In a small pressure gauge, this part carries the movement of a pressure tube's tip to a crank.

- Two parallel holes of 0.65 mm, 5.72 mm apart at zero pressure.
- Heights from the case's back. Tip: hole from 1.6 to 5.0 mm. Crank: hole from 3.8 to 4.6 mm.
- A flat plate lies over the crank and nearly as far as the tip's hole, with its underside at 6.2 mm. It is fitted after this part.
- Stroke: 2 mm, while the crank (3 mm long) swings 38.5 degrees.
- Pull: about 0.02 N. Friction and play both spoil the reading.
- Hand assembly with tweezers, 100,000 a year.

At 0.02 N strength doesn't matter; play, friction and easy fitting do. A staple of 0.6 mm brass wire does the whole job. Its two legs are the pivots, so there are no pins or rivets, and each has 0.05 mm of play in its hole.

The legs stand 5.72 mm apart. They reach down to 2.8 mm, a full millimetre below the crank. The crossbar's top is at 6.0 mm, only 0.2 mm under the plate, so once the plate is on, the link can't climb out. Until then it simply drops in.

The bends have a radius of 0.9 mm on the wire's centre line, one and a half times its diameter, which brass takes without cracking. They begin at 4.8 mm, above the crank, so a straight leg runs in its hole. The tip's hole reaches up to 5.0 mm, so its top 0.2 mm holds the start of the bend. The wire's inner side leans in by 0.03 mm there, less than the 0.05 mm of play, so that leg still goes in and turns.

The model, in CadQuery:

```python
"""Link."""

import cadquery as cq

SWEEP = 260
SOCKET_AT = (0, 9.5)
TUBE_R = 10.3
TUBE_ARC = 220
TUBE_START = 1.5
TUBE_LEAD = 1.7
TUBE_HEADING = -15
TIP_FLOOR = 1.7
TIP_EYE = -1.5
MODULE = 0.3
PINION_TEETH = 8
SECTOR_TEETH = 54
ARBOR_ANGLE = 168
CRANK = 3
CRANK_ANGLE = 202
LINK_D = 0.6
LINK_BEND = 0.9
LINK_Z = 5.7
LINK_LEG = 2


def pos(x, y):
    return cq.Location((x, y, 0))


def turn(angle):
    return cq.Location((0, 0, 0), (0, 0, 1), angle)


SOCKET = pos(*SOCKET_AT) * turn(TUBE_HEADING)
TUBE_CENTRE = SOCKET * pos(TUBE_START + TUBE_LEAD, -TUBE_R)
TIP = TUBE_CENTRE * turn(-TUBE_ARC) * pos(TUBE_LEAD + TIP_FLOOR, TUBE_R) * turn(180)
RATIO = SECTOR_TEETH / PINION_TEETH
MESH = turn(ARBOR_ANGLE - 180)
SECTOR_AT = MESH * pos(-MODULE * (PINION_TEETH + SECTOR_TEETH) / 2, 0)
SECTOR = SECTOR_AT * turn(-SWEEP / RATIO / 2)
TIP_PIN, CRANK_PIN = TIP * pos(TIP_EYE, 0), SECTOR * turn(CRANK_ANGLE) * pos(CRANK, 0)
LINK_SPAN = cq.Vector(CRANK_PIN.toTuple()[0]) - cq.Vector(TIP_PIN.toTuple()[0])

span, foot = LINK_SPAN.Length, LINK_Z - LINK_BEND - LINK_LEG
path = (
    cq.Workplane("XZ")
    .moveTo(0, foot)
    .lineTo(0, LINK_Z - LINK_BEND)
    .tangentArcPoint((LINK_BEND, LINK_BEND), relative=True)
    .lineTo(span - LINK_BEND, LINK_Z)
    .tangentArcPoint((LINK_BEND, -LINK_BEND), relative=True)
    .lineTo(span, foot)
)
link = cq.Workplane("XY", origin=(0, 0, foot)).circle(LINK_D / 2).sweep(path)

result = link
```
